A robot arm's joint housing is closed by a domed plastic cap, and the slanted seam between them must keep out splashes and disinfectant mist.

- Outside of housing and cap, a body of revolution: radius 66 at height 35, 67 at 75, 66 at 112, 59 at 148 and 48 at 172, smoothly joined.
- The housing is cut by a plane that crosses the axis at height 125 and tilts by 29°. The cap's edge lies parallel to it, 1.0 mm away.
- Walls at the seam: housing 4.5, cap 2.5, flush outside.
- Four 3 mm thread-forming screws through the housing's side hold the cap; they give little closing force.
- The cap comes off for service, and the seal should stay usable.
- Nothing may stand out of the seam.

Need: 10 a year.

With little closing force, the seal has to be soft. I use closed-cell EPDM foam sheet 1.5 mm thick, which the 1.0 mm seam squeezes by a third. Open-cell foam would soak up the disinfectant and let it through.

The tilted cut through a tapering body gives an egg-shaped outline, about 140 × 128. A laser cuts it from flat sheet as one closed ring, so there is no joint to leak.

The ring's outer edge lies 0.6 inside the skin, so the squeezed foam doesn't stand out. Its inner edge lies 3.8 inside, which keeps all of it on the housing's 4.5 wall. The cap's wall is only 2.5 thick, so it presses the outer 1.9 of the ring. The rest makes the strip wide enough to handle and to lay on the rim.

The part in FreeCAD (millimetres):

```python
"""Base cap gasket."""

import math
import FreeCAD as App
import Part
from FreeCAD import Vector

GAP = 1
CAP_FOAM = 1.5
BARREL = {  # outlines of the six joint housings with their caps: radius, height from the end opposite the cap
    1: [(64, 0), (66, 35), (67, 75), (66, 112), (59, 148), (48, 172), (35, 186)],
    2: [(66, 0), (69, 35), (70, 75), (68, 115), (59, 155), (45, 180), (30, 192)],
    3: [(58, 0), (62, 35), (65, 75), (64, 115), (55, 155), (43, 181), (29, 195)],
    4: [(50, 0), (52, 35), (53.5, 70), (52, 98), (46.5, 124), (37, 144), (24, 155)],
    5: [(52, 0), (54, 30), (55, 60), (54, 92), (48, 130), (37, 156), (24, 167)],
    6: [(45.5, 0), (47.5, 25), (49, 60), (48.5, 90), (45, 120), (38, 142), (30, 154)]}
CAP_SEAM = {1: (125, 29), 2: (117, 29), 3: (123, 30), 4: (110, 26), 5: (86, 0), 6: (97, 24)}  # height on the axis, slant


def sin(angle):
    return math.sin(math.radians(angle))


def cos(angle):
    return math.cos(math.radians(angle))


def tan(angle):
    return math.tan(math.radians(angle))


def polar(radius, angle):
    return radius * cos(angle), radius * sin(angle)


def cap_plane(joint):
    height, slant = CAP_SEAM[joint]
    return App.Placement(Vector(0, 0, height), App.Rotation(Vector(0, 1, 0), slant))


def barrel_line(joint):
    line = Part.BSplineCurve()
    line.interpolate([Vector(r, h, 0) for r, h in BARREL[joint]])
    return line


def barrel_radius(joint, z):
    level = Part.Plane(Vector(0, z, 0), Vector(0, 1, 0))
    points, _ = barrel_line(joint).intersectCS(level)
    return points[0].X


def make_cap_gasket(joint):
    """Foam at its free thickness, drawn flat; the cap squeezes it by a third."""
    height, slant = CAP_SEAM[joint]
    middle = cap_plane(joint) * App.Placement(Vector(0, 0, GAP / 2), App.Rotation())
    to_local = middle.inverse()

    def edge(angle, inset):
        z = height
        for _ in range(4):
            x, y = polar(barrel_radius(joint, z) - inset, angle)
            z = height + GAP / 2 / cos(slant) - x * tan(slant)
        point = to_local.multVec(Vector(x, y, z))
        return Vector(point.x, point.y, 0)

    def plate(inset):
        outline = Part.BSplineCurve()
        outline.interpolate(Points=[edge(angle, inset) for angle in range(0, 360, 15)], PeriodicFlag=True)
        return Part.Face(Part.Wire(outline.toShape())).extrude(Vector(0, 0, CAP_FOAM))

    return plate(0.6).cut(plate(3.8))


result = make_cap_gasket(1)
Part.show(result)
```
